- The second shaft of a Roots blower: it is turned by a timing gear and carries one rotor at up to 2000 rpm. No belt acts on it.
- Datum: chamber middle; positive away from the gear.
- Gear with clamping ring, bore 35, from -277.7 to -225.7.
- Ball bearing, bore 40, from -207.7 to -177.5; it locates the shaft.
- Rotor, bore 45, from -119.9 to 119.6, with a recess 55 wide and 6 deep at the positive end.
- Roller bearing, bore 40, from 189.2 to 207.2.
- Seal sleeves, bore 40, between rotor and bearings.
- Lock nuts M40 × 1.5, 14 wide, outside both bearings.
- An oil disc with a 12.5 centre hole lies against the positive end, at 225.2.
- Loads: 83 N·m through the gear; up to 4.6 kN of air load spread along the rotor.
- Quantity: 400 a year.

With no belt pull the loads are light. Half the air load, 2.3 kN, acting 79 mm from the roller bearing's middle, bends the 40 mm section beside the rotor to about 29 MPa. Plain C45 bar is enough, turned and then ground on its seats between centres.

Little bending reaches the ends, so M40 threads with relief grooves can sit outside both bearings, and nuts clamp each bearing through its sleeve.

The rotor seat is 45.06 mm, 0.06 over the bore, and carries the torque by shrinkage without a key. A 52 mm collar, 6 mm long, fills the rotor's recess and stops the hot rotor in place. On the gear side the seat ends 1 mm inside the rotor, so the sleeve bears on the rotor itself.

The gear seat is 34.99 mm. An M12 hole in the positive end holds the oil disc.

The part in OpenSCAD (millimetres):

```openscad
// Driven shaft.

$fn = 96;

GEAR_END_GAP = 0.15;
DRIVE_END_GAP = 0.45;
CASING_L = 240;
PLATE_H = 80;
BEARING_D = 40;
CARRIER_T = 7;
PROUD = 0.15;  // the outer rings stand out of their carriers, so that the retainers clamp them
SHIM_T = 0.5;
GEAR_W = 32;
GEAR_BORE = 35;
LOCK_L = 20;
GEAR_L = GEAR_W + LOCK_L;
ROTOR_BORE = 45;
SHRINK = 0.06;
BEARING_FIT = 0.01;
GEAR_FIT = 0.01;
COLLAR_D = 52;
COLLAR_L = 6;
RELIEF_W = 3;
THREAD_L = 18;
CENTRE_D = 6;
TAP_CENTRE_D = 14;
FACE_X = CASING_L / 2;
ROTOR_FROM = -FACE_X + GEAR_END_GAP;
ROTOR_TO = FACE_X - DRIVE_END_GAP;
SEAT_X = ROTOR_FROM + 1;  // the rotor's seat ends inside it, so that the sleeve bears on the rotor
COLLAR_X = ROTOR_TO - COLLAR_L;
ROLLER_X = FACE_X + PLATE_H + CARRIER_T + PROUD;  // where the bearings end
BALL_X = ROLLER_X + SHIM_T;
GEAR_X = BALL_X + THREAD_L;
SLINGER_X = ROLLER_X + THREAD_L;
SHAFT_FROM = -GEAR_X - GEAR_L - 1;
JOURNAL_D = BEARING_D + BEARING_FIT;
THREAD_RELIEF_D = BEARING_D - 2.4;
SHAFT_TAP = [12, 10.2, 27, 32];  // thread, core, thread depth, drill depth
eps = 0.01;

// The two corners of a plain step.
function step(d, from, to) = [[d / 2, from], [d / 2, to]];

// A lead-in at the lower end of a step.
function lead_in(d, z, deep, length) = [[d / 2 - deep, z], [d / 2, z + length]];

// A lead-out at the upper end of a step.
function lead_out(d, z, deep, length) = [[d / 2, z - length], [d / 2 - deep, z]];

// The fillet between a step and the shoulder at z; the step lies below (way = -1) or above it (way = 1).
function shoulder_fillet(d, z, radius, way, n = 24) = [
    for (i = [0 : n])
        let (a = 90 * (way < 0 ? i : n - i) / n)
        [d / 2 + radius * (1 - cos(a)), z + way * radius * (1 - sin(a))]
];

// A blind tapped hole below z = 0.
module tapped(thread, core, thread_depth, drill_depth) {
    translate([0, 0, -drill_depth])
        cylinder(d = core, h = drill_depth);
    translate([0, 0, -thread_depth])
        cylinder(d = thread, h = thread_depth + eps);
}

module bar() {
    rotate_extrude()
        polygon(concat(
            [[0, SHAFT_FROM + CENTRE_D / 2 * sqrt(3)], [CENTRE_D / 2, SHAFT_FROM]],
            // gear seat and its relief
            lead_in(GEAR_BORE - GEAR_FIT, SHAFT_FROM, 1, 1),
            [[(GEAR_BORE - GEAR_FIT) / 2, -GEAR_X - RELIEF_W]],
            step(GEAR_BORE - 1, -GEAR_X - RELIEF_W, -GEAR_X),
            // thread and its relief
            lead_in(BEARING_D, -GEAR_X, 1, 1),
            [[BEARING_D / 2, -BALL_X - RELIEF_W / 2]],
            step(THREAD_RELIEF_D, -BALL_X - RELIEF_W / 2, -BALL_X + RELIEF_W / 2),
            // journal
            [[JOURNAL_D / 2, -BALL_X + RELIEF_W / 2]],
            shoulder_fillet(JOURNAL_D, SEAT_X, 1.5, -1),
            // rotor seat
            lead_in(ROTOR_BORE + SHRINK, SEAT_X, 0.5, 2),
            shoulder_fillet(ROTOR_BORE + SHRINK, COLLAR_X, 1, -1),
            // collar
            step(COLLAR_D, COLLAR_X, ROTOR_TO),
            // journal
            shoulder_fillet(JOURNAL_D, ROTOR_TO, 2.5, 1),
            [[JOURNAL_D / 2, ROLLER_X - RELIEF_W / 2]],
            // thread and its relief
            step(THREAD_RELIEF_D, ROLLER_X - RELIEF_W / 2, ROLLER_X + RELIEF_W / 2),
            [[BEARING_D / 2, ROLLER_X + RELIEF_W / 2]],
            lead_out(BEARING_D, SLINGER_X, 1, 1),
            [[TAP_CENTRE_D / 2, SLINGER_X], [0, SLINGER_X - TAP_CENTRE_D / 2 * sqrt(3)]]
        ));
}

difference() {
    bar();
    translate([0, 0, SLINGER_X])
        tapped(SHAFT_TAP[0], SHAFT_TAP[1], SHAFT_TAP[2], SHAFT_TAP[3]);
}
```
